Design the box that guides three carbons against a transformer column of 120 mm diameter. It is joined for good to a flat brass plate, which closes it from below and takes its current.

Measured from the column's axis and the carbons' underside:

- Carbons 32 mm wide and 4.7 mm thick at −32, 0 and 32 degrees. Their backs are at 80 mm radius when new, and they wear by 8 mm. They must slide freely without tilting.
- Behind each, a coil spring of 5 mm diameter, 18 mm long when fitted.
- Each carbon has a copper rope of 2.5 mm, which rises from its top at 75 mm radius and moves with it. The rope's eye is held by an M4 screw at 93 mm radius. Each rope carries 21 A.
- Stay clear of the winding, within 65 mm either side of the middle, and within 104 mm of the axis.
- Hot, dusty air; 1800 a year.

Three fanned pockets with tunnels and slots would take long milling from solid, so I cast them: investment casting in brass CC754S, pockets up. Only the underside and the carbons' pockets are skimmed, and the screw holes tapped. Brass conducts, and it brazes to the plate.

Each pocket is 32.2 mm wide and 4.8 mm deep, which leaves a carbon 0.2 and 0.1 mm of play. Behind it a tunnel 5.4 mm wide ends at 98.8 mm radius in a 2.5 mm wall, whose rounded corners seat the spring at about 98 mm. A 4 mm slot through the roof, from the mouth to 79 mm radius, lets the rope follow the wear.

The roof over the carbons is 2.7 mm thick. Beyond 81 mm radius the box rises from 7.5 to 10 mm, which leaves 4.7 mm of brass above the tunnels for the M4 threads. The mouth is cut to 64 mm radius, 4 mm clear of the winding.

The part in build123d (millimetres):

```python
"""Brush box. Investment casting. For each carbon a pocket, a tunnel for its spring, and a slot in which its shunt follows the wear.
The origin lies on the column's axis at half the carbons' thickness, 2.35 above their underside; y points outward along the middle carbon."""

import math
from build123d import *

COLUMN_D = 120
CARBON_L, CARBON_W, CARBON_T, CARBONS, CARBON_PITCH = 20, 32, 4.7, 3, 32
CARBON_ANGLES = [(k - (CARBONS - 1) / 2) * CARBON_PITCH for k in range(CARBONS)]
SPRING_D = 5
SPRING_FITTED = 18
BOX_H, HOOD_H, BOX_WALL, BOX_MOUTH_R, BOX_RIB_R = 10, 7.5, 2.5, 64, 81
BOX_CORNER, CAST_FILLET, TUNNEL_FILLET = 3, 1, 0.6
SHUNT_D = 2.5
SHUNT_RADII = (75, 86)
CARBON_BACK = COLUMN_D / 2 + CARBON_L
EYE_R = 93
BOX_POCKETS = {"carbon": (CARBON_W + 0.2, CARBON_BACK + 3, 2.5, CARBON_T + 0.1),  # width, reach, corner and depth
               "spring": (SPRING_D + 0.4, CARBON_BACK + SPRING_FITTED + 0.8, 1.6, SPRING_D + 0.3),
               "shunt": (SHUNT_D + 1.5, SHUNT_RADII[0] + 4, 1.6, BOX_H)}
CUT = Mode.SUBTRACT
CARBON_TURNS = [Rot(0, 0, angle) for angle in CARBON_ANGLES]


def walled(pocket):
    """Width and reach of what stands round a pocket of the brush box."""
    width, reach, *_ = BOX_POCKETS[pocket]
    return width + 2 * BOX_WALL, reach + BOX_WALL


def brush_box_outline():
    """A hood over each carbon, and behind it a ridge over the spring."""
    width, reach = walled("carbon")
    ends = [turn * Pos(side * width / 2, 0) for turn, side in ((CARBON_TURNS[0], 1), (CARBON_TURNS[-1], -1))]
    between = [turn * Pos(reach * math.tan(math.radians(CARBON_PITCH / 2)), reach) for turn in CARBON_TURNS[1:]]
    hoods = [ends[0] * Pos(0, reach / 2), ends[0] * Pos(0, reach), *between, ends[1] * Pos(0, reach), ends[1] * Pos(0, reach / 2)]
    with BuildSketch() as outline:
        Polygon(*(corner.position for corner in hoods), align=None)
        with Locations(CARBON_TURNS):
            Rectangle(*walled("spring"), align=(Align.CENTER, Align.MIN))
        Circle(BOX_MOUTH_R, mode=CUT)
        fillet(outline.vertices().sort_by(Axis.Y)[2:], BOX_CORNER)
        fillet(outline.vertices().sort_by(Axis.Y)[:2], CAST_FILLET)
    return outline.sketch


def brush_box_shell():
    """The outside of the casting: low over the carbons, with a rib along its back that carries the shunts' screws."""
    with BuildPart() as shell:
        with BuildSketch(Plane.XY.offset(-CARBON_T / 2)):
            add(brush_box_outline())
        extrude(amount=BOX_H)
        with BuildSketch(Plane.XZ), Locations((BOX_RIB_R, HOOD_H - CARBON_T / 2)):
            RectangleRounded(2 * CARBON_L, BOX_H, CAST_FILLET, align=(Align.MAX, Align.MIN))
        revolve(axis=Axis.Z, mode=CUT)
    return shell.part


def brush_box_pocket(name):
    """The room of a carbon, its spring or its shunt."""
    *plan, depth = BOX_POCKETS[name]
    with BuildPart() as pocket:
        with BuildSketch(Plane.XY.offset(-CARBON_T / 2)):
            RectangleRounded(*plan, align=(Align.CENTER, Align.MIN))
        extrude(amount=depth)
        if name == "spring":
            fillet(pocket.edges().group_by(Axis.Z)[-1], TUNNEL_FILLET)
    return pocket.part


with BuildPart() as box:
    add(brush_box_shell())
    for pocket in map(brush_box_pocket, BOX_POCKETS):
        with Locations(CARBON_TURNS):
            add(pocket, mode=CUT)
    with Locations(CARBON_TURNS), Locations((0, EYE_R)):
        Hole(4 / 2)

result = box.part
```
